- Keeps a caster's fork from dropping or tipping off its stem, by way of a ring of balls under the fork's crown.
- Datum: the flat underside of the fixed cap, against which this part's centre is clamped. Depths are measured down from it.
- Stem: 9 mm shank through the centre. The stem's end is formed into a head 12 mm across against the underside.
- Balls: 16 of 5 mm, centres on a 26 mm circle at depth 7.0. This depth sets the swivel's play, so it must be held closely.
- The fork turns round it: a 22 mm hole between depths 2.7 and 4.8, which can shift 0.33 mm sideways, and a skirt 39 mm wide inside.
- The wheel's top passes at depth 18.
- Load: up to about 440 N downward, on one side of the ring.
- Needed: 500,000 a year, for damp indoor use.

The balls run well below the face that locates this part, so it becomes a hat with a grooved brim. I draw it from 2 mm DC01 in stages, coin the groove to depth, carbonitride it against denting and plate it.

The hat's top is flat for the cap, and its underside gives the 12 mm head a flat seat of 13.4 mm. A plain washer with a separate spacer could do the same job, but the spacer's tolerance would add to the play.

The hat's wall is steep, about 81 degrees, to get through the fork's hole. It leaves about 1 mm all round, three times the fork's sideways shift.

The groove has a radius of 2.6 mm for the 5 mm balls, and its bottom lies at depth 9.5. Outside it the sheet rises 1.6 mm to a lip, which forms the groove's outer flank. At 34.5 mm across, the lip clears the skirt by 2.25 mm, or 1.9 with the fork shifted.

The part in OpenSCAD (millimetres):

```openscad
/*
Retainer. The lower race; its hat rises through the crown to the cap, and so sets the swivel's play.

z = 0 is the upper face of the 2 mm cap, so the cap's underside, from which depths count, is at z = -2.
*/

$fn = 96;
eps = 0.01;

BALL_D = 5;
TRACK_R = 2.6;
UPPER_R = 16.2;
UPPER_Z = -2.5;
LOWER_R = 13;
PLAY = 0.25;  // end play; cap, crown and retainer are each coined to 0.05 at their grooves, whatever the strip's thickness
TRACK_OFF = TRACK_R - BALL_D / 2;
FLANK_LAND = 0.1;
SHANK_HOLE = 9.1;
RACE_T = 2;
RETAINER_D = 34.5;
HAT_R = 6.7;
HAT_BEND = 3;
LIP_R = 17;
LIP_Z = -9.9;
FORK_T = 2;
UPPER_GROOVE_Z = UPPER_Z + TRACK_OFF;
LOWER_GROOVE_Z = UPPER_GROOVE_Z - sqrt(pow(2 * TRACK_R + FORK_T, 2) + pow(FLANK_LAND, 2) - pow(UPPER_R - LOWER_R, 2));
LOWER_Z = LOWER_GROOVE_Z + TRACK_OFF - PLAY;

// centre r, centre z, radius; a negative radius bends upwards
RETAINER_BENDS = [
    [0, -RACE_T, 0],
    [HAT_R, -RACE_T - HAT_BEND, HAT_BEND],
    [LOWER_R, LOWER_Z + TRACK_OFF, -TRACK_R],
    [LIP_R, LIP_Z - HAT_BEND, HAT_BEND],
    [RETAINER_D / 2, LIP_Z, 0]
];

// Slope of the straight laid tangent to two bends.
function slope(b0, b1) =
    let (dr = b1[0] - b0[0], dz = b1[1] - b0[1])
    atan2(dz, dr) + asin((b1[2] - b0[2]) / norm([dr, dz]));

// Arcs round the bends, joined by the straights; inset goes down into the sheet.
function pressed_line(bends, inset = 0) =
    let (
        last = len(bends) - 1,
        slopes = [for (i = [0 : last - 1]) slope(bends[i], bends[i + 1])]
    )
    [
        for (i = [0 : last])
            let (
                start = slopes[max(i - 1, 0)],
                end = slopes[min(i, last - 1)],
                steps = ceil(abs(end - start) / 360 * $fn)
            )
            for (k = [0 : steps])
                let (a = start + (end - start) * k / max(steps, 1))
                [bends[i][0], bends[i][1]] + (bends[i][2] - inset) * [-sin(a), cos(a)]
    ];

function reverse(points) = [for (i = [len(points) - 1 : -1 : 0]) points[i]];

module pressed_sheet(bends, thickness, hole) {
    top = pressed_line(bends);
    under = reverse(pressed_line(bends, thickness));  // back from the rim to the axis

    rotate_extrude()
        difference() {
            polygon(concat(top, under));
            translate([-1, bends[0][1] - thickness - eps])
                square([1 + hole / 2, thickness + 2 * eps]);
        }
}

pressed_sheet(RETAINER_BENDS, RACE_T, SHANK_HOLE);
```
